- Turns a wafer chuck at up to 120 rpm and leads vacuum, 41 kPa below ambient, up to it.
- Heights are from the vacuum port, up positive.
- Bearings, bore 8 mm and 5 wide: one from 11 to 16, the other from -11 to -16. The upper one is pressed on and enters the housing with the spindle, from above. An M8 x 0.75 nut clamps the lower one's inner ring from beneath.
- Seal: a fixed sleeve, bore 10 mm, from -8.5 to 8.5, fed at 0. Nothing may rub, and the gap is to be 0.03 mm all round.
- Chuck: rests on the spindle's end at 41. Its 8 mm bore reaches from 25 to 35 and must be sealed. Above that is a socket, 7.8 mm across, with a flat 3 mm from the axis. An M4 screw, with a 1.6 mm bore that leads the vacuum on to the chuck's face, enters 5.5 mm.
- Pulley, bore 6 mm, from -21 to -37, set screw at -24.5. Code wheel, bore 6 mm, from -45.5 to -52, set screw at -49.
- Torque 0.053 N m, at peak 0.085. We need 200 a year.

A gap of 0.03 mm only stays even if the seal's lands run true with the bearings. The spindle is therefore turned from 303 stainless, and its journals, seats and lands are ground in one holding. It is then passivated.

The lands are the thickest part, at 9.94 mm. From there the spindle steps down both ways, so each bearing stops at a shoulder and every other part slides on from its own end.

Between the lands runs a channel 3 mm wide. A 2 mm cross hole joins it to a 3.3 mm bore, so vacuum passes at any angle of turn. The bore ends 2.5 mm below the port and leaves the lower half solid.

Strength is ample. At the set screws' flats at least a 5.5 mm round is left: 16 x 85 / (π x 5.5³) = 2.6 N/mm².

The nose has a flat 2.97 mm from the axis to drive the chuck. A groove at 31 holds the O-ring that seals the chuck's bore.

CAD program (FreeCAD, mm):

```python
"""Spindle. The origin lies at the vacuum port."""

import FreeCAD as App
import Part
from FreeCAD import Vector

HOUSING_Z = 76
HOUSING_FLOOR = 2
SPINDLE_BEARING = (8, 16, 5, 10.6)  # 688: bore, outside, width, inner ring
SLEEVE_BORE, SEAL_GAP = 10, 0.03  # a gap seal: nothing rubs, and its two lands let 3 l/min by, which costs 3 of the 41 kPa
SPINDLE_D, SEAL_D, SEAL_L = SPINDLE_BEARING[0], SLEEVE_BORE - 2 * SEAL_GAP, 22
LOWER_BEARING_Z = HOUSING_Z + HOUSING_FLOOR
SEAL_Z = LOWER_BEARING_Z + SPINDLE_BEARING[2]
PORT_Z, UPPER_BEARING_Z = SEAL_Z + SEAL_L / 2, SEAL_Z + SEAL_L
SPINDLE_FOOT, SPINDLE_TOP, SPINDLE_BORE, PULLEY_SEAT, PULLEY_FLAT, CHUCK_THREAD = 42.5, 135, 3.3, 6, 2.5, 8
SPINDLE_SUMP, CROSS_HOLE, PULLEY_FLAT_L, GRIND_RELIEF = 1.5, 2, 5, (7.6, 1)
NOSE_D, NOSE_L, NOSE_TAPER, NOSE_FLAT, NOSE_PLAY = 7, 6.5, 1.2, 3, 0.03  # the flat on the spindle's nose drives the chuck
SLIP, TIGHT = 0.01, 0.004  # the seats of chuck and pulley are ground g6, the upper bearing's journal k5
JOURNAL_TOP = UPPER_BEARING_Z + SPINDLE_BEARING[2] + 1
CHAMFER, LEAD_IN = 0.5, (0.3, 0.8)  # the lead-in of the seal's lands, across and along
SPINDLE_CHANNEL = 8.5
GROOVE_W = 1.4
STATIC_DEEP = 0.8
CHANNEL_W = 3
CHUCK_SEAL_Z = 125
WHEEL_L = 16
WHEEL_Z = 57
SPINDLE_STEP = WHEEL_Z + WHEEL_L
SET_SCREW_DOWN = 3.5
ENCODER_KEY_Z = 7
ENCODER_Z = 52


def both(size, middle=0):
    return middle - size / 2, middle + size / 2


def block(x, y, z):
    return Part.makeBox(x[1] - x[0], y[1] - y[0], z[1] - z[0], Vector(x[0], y[0], z[0]))


def turned(*points):
    """A half section (radius, z), revolved about z."""
    corners = [Vector(r, 0, z) for r, z in points]
    section = Part.Face(Part.makePolygon(corners + corners[:1]))
    return section.revolve(Vector(0, 0, 0), Vector(0, 0, 1), 360)


def groove(inner, outer, middle, width):
    low, high = both(width, middle)
    return turned((inner / 2, low), (outer / 2, low), (outer / 2, high), (inner / 2, high))


foot, top, step, seal = SPINDLE_FOOT - PORT_Z, SPINDLE_TOP - PORT_Z, SPINDLE_STEP - PORT_Z, SEAL_L / 2
seat, journal, track, neck, nose = (PULLEY_SEAT - SLIP) / 2, SPINDLE_D / 2, SEAL_D / 2, (SPINDLE_D - SLIP) / 2, NOSE_D / 2
(across, along), parting, pressed, channel = LEAD_IN, JOURNAL_TOP - PORT_Z, (SPINDLE_D + TIGHT) / 2, CHANNEL_W / 2
land = [(SPINDLE_CHANNEL / 2, channel), (track - across, channel), (track, channel + along), (track, seal - along), (track - across, seal)]  # a land of the gap seal, led in at both ends
spindle = turned((0, foot), (seat - CHAMFER, foot), (seat, foot + CHAMFER), (seat, step), (journal - CHAMFER, step), (journal, step + CHAMFER), (journal, -seal), *[(r, -z) for r, z in land[::-1]],
                 *land, (pressed, seal), (pressed, parting), (neck, parting), (neck, top - NOSE_L - NOSE_TAPER), (nose, top - NOSE_L), (nose, top), (0, top))

cuts = [groove(GRIND_RELIEF[0], SEAL_D, z, GRIND_RELIEF[1]) for z in (*both(SEAL_L + GRIND_RELIEF[1]), parting)]
cuts.append(groove(SPINDLE_D - 2 * STATIC_DEEP, SPINDLE_D, CHUCK_SEAL_Z - PORT_Z, GROOVE_W))
# the bore with its drill point, and the wider hole for the chuck's thread
cuts.append(turned((0, -SPINDLE_SUMP - 0.3 * SPINDLE_BORE), (SPINDLE_BORE / 2, -SPINDLE_SUMP), (SPINDLE_BORE / 2, top - CHUCK_THREAD),
                   (2, top - CHUCK_THREAD), (2, top), (0, top)))
cuts.append(Part.makeCylinder(CROSS_HOLE / 2, SEAL_D, Vector(0, -track, 0), Vector(0, 1, 0)))
for z in (step - SET_SCREW_DOWN, ENCODER_Z - ENCODER_KEY_Z - PORT_Z):  # flats for the set screws of pulley and code wheel
    cuts.append(block((PULLEY_FLAT, PULLEY_SEAT), both(PULLEY_SEAT), both(PULLEY_FLAT_L, z)))
cuts.append(block((NOSE_FLAT - NOSE_PLAY, NOSE_D), both(NOSE_D), (top - NOSE_L, top)))

for tool in cuts:
    spindle = spindle.cut(tool)

result = spindle.removeSplitter()
Part.show(result)
```
